This is the right half of a toy truck's motor box; 100,000 a year, indoors. The datum is the front axle's centre on the seam: x forwards, y up, z outwards. It holds half of a motor (20 mm round, flats 15 mm apart, 25 mm long, axis at y = -4.3, front at x = -39) and half of a 12 mm propeller socket along x, ending at 27.3. An 11 mm gear sleeve turns on the datum axis, out to z = 13.9; the 8 mm axle runs through it and out of the shell's side. A power socket, 7.4 mm across the seam and 5 mm high, sits in the rear wall at x = -75, y = -4. Four ST2.2 tapping screws from the left half reach z = 6.5. Two 1.5 mm gear pins, fixed in the left half, enter at (-24.5, -4.3) and (-14.1, -3.5). At x = -60 and -30, 12.3 mm threaded bosses are welded to its side with their feet at z = 13, and 13.5 mm square nuts, 5.5 mm high, lie across the seam under a beam at y = 15.5. Bolt tips reach z = 13, and y = 5.5 and 6.5 respectively. They may never reach the gears.

With the seam through the motor's axis, everything can be laid into one half and closed by the other. I mould the shell in ABS with 1.5 mm walls, in a plain two-plate mould.

Two halves never shrink quite alike. So only the pin at x = -14.1 gets a close round hole, 1.52 mm. The other pin enters a slot that points at the first and allows 0.25 mm each way. Funnels catch both pins, and two 2 mm pegs, 6 mm long, guide the shells together first.

Each side boss stands in a blind recess 2 mm deep. A shallow well gives the bolt's tip 0.6 mm of room, over a floor 1.8 mm thick. Under the top, a cage holds half of each nut, with a closed floor 0.6 mm below the bolt's tip. Ribs cradle the motor, and four bosses take tapping screws from the left half.

The part in build123d (millimetres):

```python
"""Right box shell."""

import math
from build123d import *

PITCH = 30
HOLE_D = 9
DRAFT = 0.6
CORNER_R, ROOT_R, RIB_ROOT_R = 1, 0.75, 0.5  # inside corners of the thin-walled mouldings: upright, at a floor, at a rib's root
NUT = 13.5
NUT_H = 5.5
LEAD_IN = 0.5
TYRE_R = 34
RUN = 0.3  # play of a moulded running fit, on the diameter
PLAY = 0.2  # play of a moulded seat, across it
AXLE_Z = TYRE_R
DECK_Z = 49.5
BOX_REAR, BOX_FRONT, BOX_HALF_H, BOX_HALF_W, BOX_WALL, BOX_R = -75, 15, 14.5, 15, 1.5, 1
NOSE_R, NOSE_END, NOSE_RIB_R, NOSE_RIB_T = 7.7, 29, 10.2, 2
MOUNTS = (-2 * PITCH, -PITCH)
MOUNT_D = 12.4
MOUNT_RIB_T = 1.2
MOUNT_RIB_H = 4
NOSE_BLEND = 2.5
LUG_Y, LUG_OUT, LUG_H, LUG_W, LUG_HOLE = 4, 4, 4.4, 7, 2.4
MOUNT_FOOT_Z = 13
WELL_Z = 12.4
PAD_Z = 10.6
PAD_D = 15.4
FLOORS_Y, FLOOR_T, CAGE_T = (5, 6), 1.6, 1.2  # under the nuts on top
BOX_SCREWS = [(11.2, 10.6), (11.2, -10.6), (-45, 10.5), (-71, -10.5)]
SCREW_PILOT = 1.8
SCREW_CLEAR = 2.5
SCREW_BORE = 4.6
SCREW_BOSS = 5.2
SCREW_TUBE = 7
BOX_SCREW_SEAT, RIB = -9.5, 1.2
PILOTS, PILOT_D, PILOT_L, PILOT_BOSS = [(-17.5, 11), (-71.3, 11)], 2, 6, 4.6  # they meet 2 mm before any pin or journal does
PILOT_PLAY, PILOT_SIDE_PLAY, SLOT_TRAVEL = 0.3, 0.1, 0.5  # round the front pilot; across the rear one's slot; along a slot
MODULE = 0.5
CROWN_PINION = 9
IDLER_TEETH = 33
IDLER_PINION = 10
OUTPUT_TEETH = 48
SOCKET_TEETH = 18
MOTOR_Y, IDLER_Y = -4.3, -3.5
IDLER_X = -math.sqrt((MODULE * (IDLER_PINION + OUTPUT_TEETH) / 2) ** 2 - IDLER_Y**2)
CROWN_X = IDLER_X - math.sqrt((MODULE * (CROWN_PINION + IDLER_TEETH) / 2) ** 2 - (IDLER_Y - MOTOR_Y) ** 2)
GEAR_PIN_D = 1.5
GEAR_PIN_L = 22
GEAR_PLAY = 0.2
PIN_BOSS_D = 4.4
GEAR_BORE, PIN_PRESS, PIN_GRIP, PIN_PLAY, PIN_FUNNEL, THRUST_GAP = 1.6, 0.02, 5, 0.02, 0.6, 0.05  # the teeth push the crown gear onto its left boss, and it meshes fully there
GEAR_PINS = [(CROWN_X, MOTOR_Y, -11), (IDLER_X, IDLER_Y, -9)]  # their left ends
GEARS_FROM = -6
IDLER_FROM = 0.2
CROWN_TO = 7.2
OUTPUT_TO = 10
SLEEVE_D = 11
SLEEVE_END = 14.3
BEARING_D = 14
BEARING_FROM = 10.6
IDLER_BOSS_D = 4  # in the left shell; it rises past the crown gear's disc to the middle of the idler's face
PROP_D = 12
PROP_NECK_D = 10.4
MOTOR_X = -39
MOTOR_D = 20
MOTOR_FLAT = 15
MOTOR_L = 25
MOTOR_NOSE = (6, 1.6)
MOTOR_TAIL = (10, 2)
TAG_Z = 7.5
JACK_Y = -4
JACK_W = 7.4
JACK_H = 5
TAN_DRAFT = math.tan(math.radians(DRAFT))


def disc(d, x=0, y=0):
    with BuildSketch(mode=Mode.PRIVATE) as sketch:
        with Locations((x, y)):
            Circle(d / 2)
    return sketch.sketch


def patch(x0, x1, y0, y1, radius=0):
    with BuildSketch(mode=Mode.PRIVATE) as sketch:
        with Locations(((x0 + x1) / 2, (y0 + y1) / 2)):
            if radius:
                RectangleRounded(abs(x1 - x0), abs(y1 - y0), radius)
            else:
                Rectangle(abs(x1 - x0), abs(y1 - y0))
    return sketch.sketch


def polygon(*corners):
    return Face(Wire.make_polygon([(x, y, 0) for x, y in corners]))


def prism(outline, z0, z1, mode=Mode.ADD, draft=0, plane=Plane.XY):
    """The outline, extruded from height z0 to z1 of a plane. With draft it narrows toward z1."""
    way = plane.z_dir * math.copysign(1, z1 - z0)
    faces = [face if face.normal_at().dot(way) > 0 else -face for face in (plane.offset(z0) * outline).faces()]
    return extrude(faces, amount=abs(z1 - z0), dir=way, taper=draft, mode=mode)


def post(d, x, y, z0, z1, mode=Mode.ADD, draft=DRAFT, plane=Plane.XY):
    """A round boss or cored hole, d across at z0, that narrows toward z1."""
    start = Plane(plane.from_local_coords((x, y, z0)), x_dir=plane.x_dir, z_dir=plane.z_dir * math.copysign(1, z1 - z0))
    length = abs(z1 - z0)
    solid = Solid.make_cone(d / 2, d / 2 - length * math.tan(math.radians(draft)), length, start) if draft else Solid.make_cylinder(d / 2, length, start)
    return solid if mode == Mode.PRIVATE else add(solid, mode=mode)


def rounded(outline, radius, where=lambda corner: True):
    """The outline with those of its corners rounded."""
    face = outline.face()
    return face.fillet_2d(radius, face.vertices().filter_by(where))


def pocket(outline, mouth, floor, radius=ROOT_R):
    """A drafted pocket whose walls run into its floor with a radius."""
    core = prism(outline, 0, abs(floor - mouth), Mode.PRIVATE, DRAFT).solid()
    core = core.fillet(radius, core.edges().group_by(Axis.Z)[-1])
    add(Pos(0, 0, mouth) * (core if floor > mouth else core.mirror(Plane.XY)), mode=Mode.SUBTRACT)


def nearest(shapes, *point):
    return shapes.sort_by_distance(point)[0]


def tip_radius(teeth, shift):
    """A wheel's teeth are a tenth longer than standard, so that they stay in mesh when the play is taken up."""
    return MODULE * (teeth / 2 + shift + (1.1 if shift < 0 else 1))


def crown_root(pinion_teeth, shift):
    """From a pinion's axis to the root of the face teeth that it runs in."""
    return tip_radius(pinion_teeth, shift) + RUN


IDLER_BEARING = math.degrees(math.atan2(IDLER_Y - MOTOR_Y, IDLER_X - CROWN_X))  # from the crown gear's pin to the idler's
ALONG_BOX = Plane((0, 0, 0), x_dir=(0, 0, -1), z_dir=(1, 0, 0))
ON_BOX = Plane((0, 0, 0), x_dir=(1, 0, 0), z_dir=(0, 1, 0))


def motor_section(play):
    return disc(MOTOR_D + 2 * play) & patch(-MOTOR_D, MOTOR_D, -MOTOR_FLAT / 2 - play, MOTOR_FLAT / 2 + play)


def funnel(d, x, y, mouth, way, size):
    """The lead-in of a bore that runs that way from its mouth."""
    post(d + 2 * size, x, y, mouth, mouth + way * (size + 0.2), Mode.SUBTRACT, 45)


def slot_bore(width, x, y, mouth, floor, lead_in, turn, draft=DRAFT):
    """A bore that is drawn out into a slot along the angle turn, with its lead-in. It locates across that line only."""
    for across, end, taper in ((width, floor, draft), (width + 2 * lead_in, mouth + math.copysign(lead_in + 0.2, floor - mouth), 45)):
        with BuildSketch(mode=Mode.PRIVATE) as slot:
            with Locations((x, y)):
                SlotCenterToCenter(SLOT_TRAVEL, across, rotation=turn)
        prism(slot.sketch, mouth, end, Mode.SUBTRACT, taper)


side = 1

outer, inner, floor = BOX_HALF_H, BOX_HALF_H - BOX_WALL, BOX_HALF_W - BOX_WALL
root, lean = floor + 0.5, floor * TAN_DRAFT
with BuildPart() as part:
    prism(patch(BOX_REAR, BOX_FRONT, -outer, outer, BOX_R), 0, side * BOX_HALF_W, draft=DRAFT)
    chamfer(part.edges().group_by(Axis.Z)[-1 if side > 0 else 0], 0.5)
    post(2 * NOSE_R, 0, 0, BOX_FRONT - 1, NOSE_END, draft=0, plane=ALONG_BOX)
    post(2 * (NOSE_R + NOSE_BLEND - 0.8), 0, 0, BOX_FRONT - 0.3, BOX_FRONT + NOSE_BLEND, draft=35, plane=ALONG_BOX)
    prism(patch(BOX_REAR - LUG_OUT, BOX_REAR + 1, LUG_Y - LUG_H / 2, LUG_Y + LUG_H / 2, 0.6), 0, side * LUG_W / 2, draft=DRAFT)
    post(LUG_HOLE, BOX_REAR - LUG_OUT / 2, LUG_Y, side * LUG_W / 2, side * RIB, Mode.SUBTRACT)
    prism(patch(BOX_FRONT - 1, NOSE_END, -NOSE_RIB_R, NOSE_RIB_R), 0, side * NOSE_RIB_T / 2)
    for y in (-1, 1):
        prism(patch(BOX_FRONT - 1, NOSE_END - 0.1, y * 1.2, y * (1.2 + NOSE_RIB_T)), side * (NOSE_R - 1.2), side * NOSE_RIB_R, draft=DRAFT)
    for x in MOUNTS:
        post(MOUNT_D, x, 0, outer - 0.5, DECK_Z - AXLE_Z, draft=0, plane=ON_BOX)
    split(bisect_by=Plane.XY, keep=Keep.TOP if side > 0 else Keep.BOTTOM)
    prism(patch(NOSE_END, NOSE_END + 2, -outer, outer), 0, side * outer, Mode.SUBTRACT, -DRAFT)

    # the room: it leaves three ribs across the motor and, under the top, a cage for each nut with a shut well below it for the bolt's tip
    cheek, ledge, well = NUT / 2 + 0.25, inner - NUT_H - 0.4, HOLE_D / 2 + 0.25
    room = patch(BOX_REAR + BOX_WALL, BOX_FRONT - BOX_WALL, -inner, inner)
    for x, way, thick, top in ((MOTOR_X, 1, RIB + 0.6, 6), (MOTOR_X - 9, 1, RIB + 0.3, 5), (MOTOR_X - MOTOR_L - PLAY, -1, RIB + 0.6, 6)):
        room -= patch(x + way * lean, x + way * (thick - lean), -outer, MOTOR_Y + top - lean)
    for x, floor_y in zip(MOUNTS, FLOORS_Y):
        skin = [(well + CAGE_T - 0.3, floor_y - FLOOR_T + lean), (cheek + CAGE_T, ledge - 0.5), (cheek + CAGE_T, outer)]
        room -= polygon(*[(x + way * u, v) for way in (1, -1) for u, v in skin[::way]])
    pocket(rounded(room, CORNER_R, lambda corner: abs(corner.Y) > inner - 0.01), 0, side * floor)
    for d, x0, x1 in ((PROP_NECK_D + RUN, BOX_FRONT - 2, BOX_FRONT), (PROP_D + RUN, BOX_FRONT, NOSE_END - BOX_WALL), (HOLE_D, NOSE_END - BOX_WALL, NOSE_END)):
        post(d, 0, 0, x0, x1, Mode.SUBTRACT, 0, ALONG_BOX)

    # the motor's cradle
    post(MOTOR_NOSE[0] + 0.1, 0, MOTOR_Y, MOTOR_X - 1, MOTOR_X + 2, Mode.SUBTRACT, 0, ALONG_BOX)
    post(MOTOR_TAIL[0] + 0.1, 0, MOTOR_Y, MOTOR_X - MOTOR_L + 1, MOTOR_X - MOTOR_L - 2.4, Mode.SUBTRACT, 0, ALONG_BOX)
    prism(patch(MOTOR_X - MOTOR_L - 2.4, MOTOR_X - MOTOR_L + 1, MOTOR_Y - 2, MOTOR_Y + 2), 0, side * (TAG_Z + 1.5), Mode.SUBTRACT, DRAFT)
    prism(Pos(0, MOTOR_Y) * motor_section(0.1), MOTOR_X, MOTOR_X - MOTOR_L, Mode.SUBTRACT, plane=ALONG_BOX)

    for x, floor_y in zip(MOUNTS, FLOORS_Y):
        corners = [(well, floor_y - lean), (well, ledge), (cheek, ledge), (cheek, inner)]
        cage = polygon(*[(x + way * u, v) for way in (1, -1) for u, v in corners[::way]])
        pocket(rounded(cage, RIB_ROOT_R + 0.2, lambda corner: abs(corner.Y - ledge) > 0.01 or abs(corner.X - x) > cheek - 0.01), 0, side * floor, RIB_ROOT_R)
        prism(patch(x - 0.7, x + 0.7, floor_y - 0.5, inner + 0.5), side * root, side * (NUT / 2 + 0.1), draft=DRAFT)
        post(HOLE_D, x, 0, inner - 0.5, outer + 2, Mode.SUBTRACT, 0, ON_BOX)
        post(PAD_D, x, 0, side * root, side * PAD_Z)

    # The gears' pins are pressed into the left shell, and funnels lead them into the right one. The idler's pin locates the shells and the rear pilot clocks them.
    # That pilot and the crown gear's pin stand in slots that point at the idler's pin, so that the shells may shrink differently
    for (x, y, foot), ends in zip(GEAR_PINS, ((GEARS_FROM - THRUST_GAP, CROWN_TO + 2 * GEAR_PLAY), (IDLER_FROM - GEAR_PLAY, OUTPUT_TO + 2 * GEAR_PLAY))):
        end, boss_d = ends[side > 0], IDLER_BOSS_D if x == IDLER_X and side < 0 else PIN_BOSS_D
        post(boss_d, x, y, side * root, end)
        if x == IDLER_X:
            fillet(nearest(part.edges(), x, y + boss_d / 2, side * floor), ROOT_R)
        if side < 0:
            post(GEAR_PIN_D - PIN_PRESS, x, y, end, foot, Mode.SUBTRACT, 0)
            if end > foot + PIN_GRIP:
                post(GEAR_BORE, x, y, end, foot + PIN_GRIP, Mode.SUBTRACT)
            funnel(GEAR_PIN_D, x, y, end, side, 0.3)
        elif x == CROWN_X:
            slot_bore(GEAR_PIN_D + PIN_PLAY, x, y, end, foot + GEAR_PIN_L + PLAY, 0.4, IDLER_BEARING, draft=0)
        else:
            post(GEAR_PIN_D + PIN_PLAY, x, y, end, foot + GEAR_PIN_L + PLAY, Mode.SUBTRACT, 0)
            funnel(GEAR_PIN_D, x, y, end, side, PIN_FUNNEL)
    for x, y in PILOTS:
        post(PILOT_BOSS, x, y, side * root, 0)
        if x < MOTOR_X:  # the rear boss is joined fully into its corner
            prism(patch(BOX_REAR + 1, x, y, inner + 0.5), side * root, 0, draft=DRAFT)
        if side > 0:
            post(PILOT_D, x, y, 0, LEAD_IN - PILOT_L)
            post(PILOT_D + 2 * (LEAD_IN - PILOT_L) * TAN_DRAFT, x, y, LEAD_IN - PILOT_L, -PILOT_L, draft=40)
        elif x < MOTOR_X:
            slot_bore(PILOT_D + PILOT_SIDE_PLAY, x, y, 0, -PILOT_L - 1, 0.3, math.degrees(math.atan2(IDLER_Y - y, IDLER_X - x)))
        else:
            post(PILOT_D + PILOT_PLAY, x, y, 0, -PILOT_L - 1, Mode.SUBTRACT)
            funnel(PILOT_D + PILOT_PLAY, x, y, 0, -1, 0.3)
    # the output gear's bearing follows the taper of its sleeve, and ends in a lip; the left lip and the right boss's face take its thrust
    post(BEARING_D, 0, 0, side * root, side * (BOX_HALF_W + 1), draft=0)
    post(BEARING_D, 0, 0, side * root, side * BEARING_FROM)
    fillet(nearest(part.edges(), 0, BEARING_D / 2, side * floor), ROOT_R)
    journal = SLEEVE_D - 2 * TAN_DRAFT * abs(side * BEARING_FROM - crown_root(SOCKET_TEETH, 0))
    post(journal + PLAY, 0, 0, side * BEARING_FROM, side * (SLEEVE_END + GEAR_PLAY), Mode.SUBTRACT)
    funnel(journal + PLAY, 0, 0, side * BEARING_FROM, side, 0.4)
    post(HOLE_D, 0, 0, side * SLEEVE_END, side * (BOX_HALF_W + 1), Mode.SUBTRACT, 0)

    for x, y in BOX_SCREWS:
        wall_y = math.copysign(inner + 0.5, y)
        post(SCREW_BOSS + (0.2 if side > 0 else 0.8), x, y, side * root, 0)
        prism(patch(x - 1.8, min(x + 3, BOX_FRONT - 1) if x > 0 else x + 1.8, y, wall_y) if x > BOX_REAR + 5 else patch(BOX_REAR + 1, x + 1.8, y, wall_y), side * root, 0, draft=DRAFT)
        if side < 0:
            post(SCREW_TUBE, x, y, -root, BOX_SCREW_SEAT + 1.5, draft=2)
            post(SCREW_BORE + 0.05, x, y, -BOX_HALF_W, BOX_SCREW_SEAT, Mode.SUBTRACT)
            post(SCREW_CLEAR + 0.2, x, y, 0, BOX_SCREW_SEAT, Mode.SUBTRACT)
        else:
            post(SCREW_PILOT, x, y, 0, floor - 4.5, Mode.SUBTRACT)
            post(SCREW_CLEAR + 0.3, x, y, BOX_HALF_W, floor - 3, Mode.SUBTRACT)
    # on the side, a rib between the two bosses, and the blind recess of each
    prism(patch(MOUNTS[0] + MOUNT_D / 2 + PLAY, MOUNTS[1] - MOUNT_D / 2 - PLAY, -MOUNT_RIB_T / 2, MOUNT_RIB_T / 2), side * root, side * (BOX_HALF_W + MOUNT_RIB_H), draft=DRAFT)
    for x in MOUNTS:
        post(MOUNT_D, x, 0, side * BOX_HALF_W, side * MOUNT_FOOT_Z, Mode.SUBTRACT, 0)
        post(HOLE_D, x, 0, side * MOUNT_FOOT_Z, side * WELL_Z, Mode.SUBTRACT, 0)
    prism(patch(BOX_REAR - 1, BOX_REAR + BOX_WALL + 0.5, JACK_Y - JACK_H / 2 - 0.1, JACK_Y + JACK_H / 2 + 0.1), 0, side * (JACK_W / 2 + 0.1), Mode.SUBTRACT, DRAFT)

result = part.part
```
